- Closes an opening in a chiller's tank lid. It carries pump, motor and sensors, about 1.5 kg in all, and they lift out with it.
- Positions in mm from the motor's axis, as (right, back).
- Opening: 122 x 75, centred at (7.5, 0.5). A foam seal round it needs 13 of width, 8 beside the filler.
- M4 threads in the lid: (-60, -43.5), (7.5, -43.5), (75, 0.5), (75, 44.5), (-60, 44.5).
- Insulated filler, 55 across: (70, -44).
- Motor bracket above: spigot 35.8 across and 2.5 long; M3 threads 23 from the axis, left, right, front and back. It must sit true over a bearing far below.
- Pump pillars with M4 threads: (±22, ±29). Pipes, 12 across: (±40, 0).
- Sensors with M8 threads: (-45, -25), (55, 24).
- Water or glycol, -10 to 40 °C.
- 2,000 a year.

Pump, motor and sensors take their positions from this plate, so all its holes are cut in one laser setting. It is flat stainless 304, passivated after the pipes are welded in.

I chose 3 mm. The rear screws are 135 mm apart, and 3 mm is 3.4 times as stiff as 2 mm against the seal's push. The bracket's 2.5 mm spigot also ends inside the thickness.

The plate measures 148 x 101 mm, 13 mm past the opening on each side for the seal. One corner is cut on a 29 mm radius about the filler, 1.5 mm clear of its insulation.

The middle hole is 36 mm and gives the spigot 0.1 mm a side, which centres the motor. The pipe holes are 12.2 mm, close enough to weld. Sensors get 8.3 mm, M4 screws 4.5 mm and M3 screws 3.4 mm.

CAD program (FreeCAD, mm):

```python
"""Pump deck. The origin is the tank's centre, 8 in front of the motor's axis; x runs right, y back, and z = 0 is the underside."""

import FreeCAD as App
import Part
from FreeCAD import Vector

CLEAR = {3: 3.4, 4: 4.5, 5: 5.5, 6: 6.6}
FILLER = (70, 85)
TANK_Y = 121
RIM_W = 13
LID_FILLER = (FILLER[0], FILLER[1] - TANK_Y)
PROBE = (-45, -17)
FLOAT = (55, 32)
WELD_PLAY = 0.2
HATCH = (122, 75)
HATCH_AT = (7.5, 8.5)
LAND_CLEAR = 29
HATCH_T = 3
HATCH_SCREWS = [(HATCH_AT[0] + i * (HATCH[0] + RIM_W) / 2, HATCH_AT[1] + j * (HATCH[1] + RIM_W) / 2) for i, j in ((-1, -1), (0, -1), (1, 0), (1, 1), (-1, 1))]
PUMP_AT = (0, 8)
PILLARS = [(x, y) for x in (-22, 22) for y in (-29, 29)]
RISER_X = 40
RISER_D = 12
BRACKET_SPIGOT = (35.8, 2.5)
BRACKET_SCREWS = [(23 * i, 23 * j) for i, j in ((1, 0), (0, 1), (-1, 0), (0, -1))]


def shifted(origin, points):
    return [(origin[0] + x, origin[1] + y) for x, y in points]


def hatch(land, clear):
    """The hatch's outline with a land round it, kept clear of the filler."""
    length, width = HATCH[0] + 2 * land, HATCH[1] + 2 * land
    corner = Vector(HATCH_AT[0] - length / 2, HATCH_AT[1] - width / 2, 0)
    plate = Part.makeBox(length, width, HATCH_T, corner)
    plate = plate.cut(Part.makeCylinder(clear, HATCH_T + 2, Vector(*LID_FILLER, -1)))
    upright = [e for e in plate.Edges if e.BoundBox.ZLength > HATCH_T / 2]
    return plate.makeFillet(RIM_W / 2, upright)


def pierced(blank, holes):
    drills = [Part.makeCylinder(d / 2, HATCH_T + 2, Vector(x, y, -1)) for d, places in holes for x, y in places]
    return blank.cut(drills)


DECK_RISERS = shifted(PUMP_AT, [(-RISER_X, 0), (RISER_X, 0)])

deck = hatch(RIM_W, LAND_CLEAR)

result = pierced(deck, [(BRACKET_SPIGOT[0] + 0.2, [PUMP_AT]), (RISER_D + WELD_PLAY, DECK_RISERS), (8.3, [PROBE, FLOAT]),
                        (CLEAR[4], HATCH_SCREWS + shifted(PUMP_AT, PILLARS)), (CLEAR[3], shifted(PUMP_AT, BRACKET_SCREWS))])
Part.show(result)
```
